The moving half of a drone arm's fold joint. Datum: closed joint face x = 0, arm axis along +x, z up.

- Arm tube: 30 mm outside, ending at x 5.5, locating hole in its top at x 33. Leads pass the face through a grommet for a 24 mm hole.
- Pivot: vertical 8 mm pin at y 29 in two bushes, 10 mm outside, 7 long, flanges 16 x 1. The fixed half's fork is 17.2 high, with its floor at y 18.5.
- Swing: 115° anticlockwise, stopping on that floor; open, it stops on the joint face, 34 high.
- Lock: the fixed half's 8 mm spring bolt lies along y at x −7, tip at y −24.5, and retracts 6. It must catch by itself, in a pocket y −30.5 to −16.2, 18 high, 27 deep.
- 80 N upward at x 365; 60 N by hand there against the folded stop.
- Outdoors, wet. 1,200 a year, any half fitting any other.

Thrust puts 80 x 0.365 = 29 N m on the joint. Over half the face's height, 17 mm, that is 1.7 kN shared by pivot and lock, so I mill the half from 6061-T6 bar and anodise it.

The pivot leaf is 15 mm high. With two 1 mm flanges it fills the fork to 0.2 mm. A gusset backs the knuckle.

On the other side a tongue 14 mm high reaches 26.4 mm into the pocket. Its nose passes under the bolt's tip, and a long ramp lifts the bolt until it drops into an 8.2 mm hole. That clearance, and reaming in a jig from joint face and pivot, let any halves pair.

Folded, a flat toe 6 to 10 mm from the pivot meets the fork's floor. The hand's 22 N m makes about 47 MPa there, which a line contact would far exceed.

The tube sits 49.5 mm deep in a slit 30.1 mm bore, pinched by two M3 screws. Windows above and below the tube save weight.

The part in CadQuery (millimetres):

```python
"""Outer hinge. The tongue swings in on an arc: its nose passes under the bolt's tip, and the ramp lifts the bolt. Folded, the toe lies flat on the fork's floor."""

from math import acos, atan2, cos, hypot, sin
import cadquery as cq

M3_CLEAR = 3.4
TUBE_D = 30
SEAT_PLAY = 0.1  # a stock tube slides into its seat, and the pinch screws take up the play
FOLD = 115
SLEEVE_D, SLEEVE_H, SLEEVE_FILLET, SLEEVE_SIDE, TUBE_STOP, WIRE_BORE, LEAD_IN = 36, 34, 6.5, 18.5, 4, 24, 0.5
LUG_Y, LUG_H, PINCH_Y, SPOT_D, SLIT, SAW_D, SAW_Y = 25, 12, 21.3, 6.2, 1.2, 40, 31
HINGE_L, HINGE_LUG_L, HINGE_PINCH, HINGE_SAW_X, HINGE_LOCK_X = 55, 19, (41, 50.5), 42, 33
FLANGE_T, FLANGE_Y, FLANGE_CHAMFER, LOCATOR_D = 10, -42, 1.5, 2
BLOCK_T = 15  # the gusset behind the knuckle
LIGHT_X, LIGHT_Y, LIGHT = 24.5, 9.75, (17, 6.5, 2.5)
PIVOT_Y = 29
KNUCKLE_R = 10
LEAF_H = 15
TOE_LAND, TOE_R, RELIEF_D = (6, 11), 1, 3  # the folded stop's flat and the relief at the knuckle's root
BUSH_D = 10
TONGUE_Y, TONGUE_H, TONGUE_L, TONGUE_NOSE, TONGUE_HOLE = (-29.8, -16.8), 14, 26.4, 0.4, 8.2  # the hook is drawn out into one long ramp
TONGUE_FLAT, RAMP_TOP, RAMP_R = 6, (-11.8, -28.9), 120
LATCH_X = -7


def span(xs, ys, zs=(-SLEEVE_H / 2, SLEEVE_H / 2)):
    """A block between two x, two y and two z."""
    return cq.Workplane("XY", origin=(xs[0], ys[0], zs[0])).box(
        xs[1] - xs[0], ys[1] - ys[0], zs[1] - zs[0], centered=False
    )


def sleeve(start, end):
    """A tube sleeve with flats above and below, and a lug blended into it."""
    return (
        cq.Workplane("YZ", origin=(start, 0, 0))
        .circle(SLEEVE_D / 2)
        .extrude(end - start)
        .intersect(span((start, end), (-SLEEVE_D, SLEEVE_D)))
        .union(span((start, end), (0, LUG_Y), (-LUG_H / 2, LUG_H / 2)))
        .edges("|X")
        .edges(cq.selectors.BoxSelector((start, 16, -LUG_H / 2 - 1), (end, 17.5, LUG_H / 2 + 1)))
        .fillet(SLEEVE_FILLET)
    )


def saw_cut(start, end, d, width):
    """What a saw of diameter d takes between two x of its centre."""
    return (
        cq.Workplane("XY", origin=((start + end) / 2, SAW_Y, 0))
        .slot2D(abs(end - start) + d, d)
        .extrude(width / 2, both=True)
    )


def pinch_hole(x, y):
    """Spot face, clearance above the slit and M3 below it."""
    return (
        cq.Workplane("XZ", origin=(x, y, 0))
        .polyline([
            (0, -SLEEVE_H / 2), (1.5, -SLEEVE_H / 2), (1.5, 0), (M3_CLEAR / 2, 0), (M3_CLEAR / 2, LUG_H / 2),
            (SPOT_D / 2, LUG_H / 2), (SPOT_D / 2, SLEEVE_H), (0, SLEEVE_H),
        ])
        .close()
        .revolve(360, (0, 0), (0, 1))
    )


def tube_seat(mouth, floor, through):
    """A bore for the arm tube along x, with a lead-in, and the way for the wires on from its floor."""
    r = (TUBE_D + SEAT_PLAY) / 2
    return (
        cq.Workplane("XY")
        .polyline([
            (mouth, 0), (mouth, r + LEAD_IN), (mouth - LEAD_IN, r), (floor, r),
            (floor, WIRE_BORE / 2), (through, WIRE_BORE / 2), (through, 0),
        ])
        .close()
        .revolve(360, (0, 0), (1, 0))
    )


def hinge_half():
    """The half on the arm, before its knuckle and tongue."""
    top = SLEEVE_H / 2
    reach = BLOCK_T, LUG_Y - PIVOT_Y
    angle = atan2(reach[1], reach[0]) + acos(KNUCKLE_R / hypot(*reach))
    touch = KNUCKLE_R * cos(angle), KNUCKLE_R * sin(angle)
    gusset = [(0, 0), (BLOCK_T, 0), (BLOCK_T, LUG_Y), (touch[0], PIVOT_Y + touch[1]), (0, PIVOT_Y)]
    plan = (
        span((0, HINGE_L), (FLANGE_Y, LUG_Y))
        .edges("|Z and <X and <Y")
        .chamfer(FLANGE_CHAMFER)
        .union(cq.Workplane("XY").polyline(gusset).close().extrude(top, both=True))
        .cut(
            span((BLOCK_T, HINGE_L - HINGE_LUG_L), (SLEEVE_SIDE, 2 * LUG_Y))
            .edges("|Z")
            .fillet(SLEEVE_FILLET)
        )
        .union(cq.Workplane("XY", origin=(0, PIVOT_Y, 0)).circle(KNUCKLE_R).extrude(top, both=True))
    )
    lights = (
        cq.Workplane("XY")
        .pushPoints([(LIGHT_X, LIGHT_Y), (LIGHT_X, -LIGHT_Y)])
        .rect(LIGHT[0], LIGHT[1])
        .extrude(top, both=True)
        .edges("|Z")
        .fillet(LIGHT[2])
    )
    half = (
        sleeve(FLANGE_T, HINGE_L)
        .union(span((-2 * FLANGE_T, FLANGE_T), (FLANGE_Y, 2 * PIVOT_Y)))
        .union(span((0, BLOCK_T), (0, 2 * PIVOT_Y)))
        .intersect(plan)
        .cut(tube_seat(HINGE_L, TUBE_STOP, -1))
        .cut(lights)
        .cut(saw_cut(HINGE_L + SAW_D / 2, HINGE_SAW_X, SAW_D, SLIT))
    )
    for x in HINGE_PINCH:
        half = half.cut(pinch_hole(x, PINCH_Y))
    return (
        half
        .cut(cq.Workplane("XY", origin=(HINGE_LOCK_X, 0, 0)).circle(LOCATOR_D / 2).extrude(top))
        .cut(
            cq.Workplane("XY", origin=(0, PIVOT_Y - KNUCKLE_R, 0))
            .circle(RELIEF_D / 2)
            .extrude(SLEEVE_H, both=True)
        )
    )


(out, inside), (near, far), floor = TONGUE_Y, TOE_LAND, SLEEVE_SIDE - PIVOT_Y

toe = (
    cq.Workplane("XY")
    .polyline([(0, 0), (-KNUCKLE_R, 0), (-far, floor), (-near, floor), (0, -KNUCKLE_R)])
    .close()
    .extrude(LEAF_H / 2, both=True)
    .edges("|Z and <X")
    .fillet(TOE_R)
    .rotate((0, 0, 0), (0, 0, 1), -FOLD)
    .translate((0, PIVOT_Y, 0))
)

tongue = (
    cq.Workplane("XY")
    .polyline([
        RAMP_TOP, (-TONGUE_FLAT, out), (0, out), (0, inside),
        (-TONGUE_L, inside), (-TONGUE_L, inside - TONGUE_NOSE),
    ])
    .radiusArc(RAMP_TOP, -RAMP_R)
    .close()
    .extrude(TONGUE_H / 2, both=True)
)

body = hinge_half().union(toe)
for zs in ((LEAF_H / 2, SLEEVE_H), (-SLEEVE_H, -LEAF_H / 2)):
    body = body.cut(span((-2 * FLANGE_T, 2 * FLANGE_T), (SLEEVE_SIDE, 2 * PIVOT_Y), zs))

result = (
    body
    .union(tongue)
    .cut(cq.Workplane("XZ", origin=(LATCH_X, out, 0)).circle(TONGUE_HOLE / 2).extrude(out - inside))
    .cut(cq.Workplane("XY", origin=(0, PIVOT_Y, 0)).circle(BUSH_D / 2).extrude(SLEEVE_H, both=True))
)
```
